At the bottom of a router's vertical axis, a plate closes the guide rail, carries the lead screw's lower bearing and acts as the lower stop. Please design it; we make 300 machines a year.

The datum is the centre of the rail's lower end face, 60 mm wide and 20 mm deep.

- Two M5 threads in the rail stand 20 mm to each side.
- The screw's axis is 19 mm ahead. Its bearing is a 688, 8 x 16 x 5 mm. It must stand 1 mm proud of the rail's end, so that a shim touches only its inner ring.
- The moving slide comes down level with the rail's end. Its front wall, between 28.5 and 34.5 mm ahead, has to land on your plate. If the motor stalls there, it pushes down with 350 N.
- The wires of a limit switch need tying, to the left and ahead of the rail.

Boards pass underneath, so stay within 10 mm below the rail.

A bearing seat and a stop in one small plate call for milling. It is 6 mm 6061-T6, 54 x 44 mm, with 6 mm corners.

The plate reaches 34 mm ahead, so the slide's wall lands on 5.5 mm of it. A stall at the front edge puts 350 x 34 = 11,900 N mm on the line of the two rail screws, where their holes leave 43 mm of full thickness. Divided by 43 x 6² / 6 = 258 mm³, that is 46 MPa. The plate also pries on its rear edge, 10 mm behind the screws: 350 x 44 / 10 = 1,540 N, or 770 N on each M5.

The seat is 15.99 mm across, a light press fit, with a 0.3 mm lead-in. It is 4 mm deep, so the 5 mm bearing stands 1 mm proud. A 13 mm eye goes through below, and its shoulder carries the outer ring.

Two 5.5 mm holes take the rail's screws. A third, 21 mm left and 14 mm ahead, is for the cable tie.

The part in build123d (millimetres):

```python
"""Z foot plate."""

import math
from build123d import *

CLEAR = {3: 3.4, 4: 4.5, 5: 5.5}
CELL = 20
Z_PLATE_T = 6
FOOT_W = 54
FOOT_FRONT = 34
FOOT_TIE = (-21, -14)  # eye for a cable tie
SCREW_AHEAD = 19
SEAT_D, SEAT_DEPTH, SEAT_EYE, LEAD_IN = 15.99, 4, 13, 0.3  # a light press seat (N7) for a 688 bearing, which the screw holds on the shoulder


def outline(corners, radius=0, holes=(), keep=0):
    """A polygon with rounded corners (but for the first `keep`), less holes given as (diameter, places)."""
    with BuildSketch() as sketch:
        turn = sum(a[0] * b[1] - a[1] * b[0] for a, b in zip(corners, [*corners[1:], corners[0]]))
        Polygon(*(corners if turn > 0 else corners[::-1]), align=None)
        if radius:
            fillet([v for v in sketch.vertices() if all(math.dist((v.X, v.Y), c) > 0.01 for c in corners[:keep])], radius)
        for d, places in holes:
            with Locations(*places):
                Circle(d / 2, mode=Mode.SUBTRACT)
    return sketch.sketch


def box_corners(x0, x1, y0, y1):
    return [(x0, y0), (x1, y0), (x1, y1), (x0, y1)]


def turned(section):
    """A solid of revolution about z from (radius, height) corners."""
    with BuildPart() as part:
        with BuildSketch(Plane.XZ):
            add(outline(section))
        revolve(axis=Axis.Z)
    return part.part


def cores(cells):
    return [((k - (cells - 1) / 2) * CELL, 0) for k in range(cells)]


def bearing_seat():
    """The room of a 688 bearing down from z = 0, with its lead-in and the eye under it."""
    r = SEAT_D / 2
    return turned([(0, 0), (r + LEAD_IN, 0), (r, -LEAD_IN), (r, -SEAT_DEPTH), (SEAT_EYE / 2, -SEAT_DEPTH), (SEAT_EYE / 2, -Z_PLATE_T), (0, -Z_PLATE_T)])


def foot_outline():
    return outline(box_corners(-FOOT_W / 2, FOOT_W / 2, -FOOT_FRONT, CELL / 2), 6)


with BuildPart() as plate:
    extrude(foot_outline(), amount=-Z_PLATE_T)
    with Locations((0, -SCREW_AHEAD)):
        add(bearing_seat(), mode=Mode.SUBTRACT)
    with Locations(*cores(3)[::2], FOOT_TIE):
        Hole(CLEAR[5] / 2)

result = plate.part
```
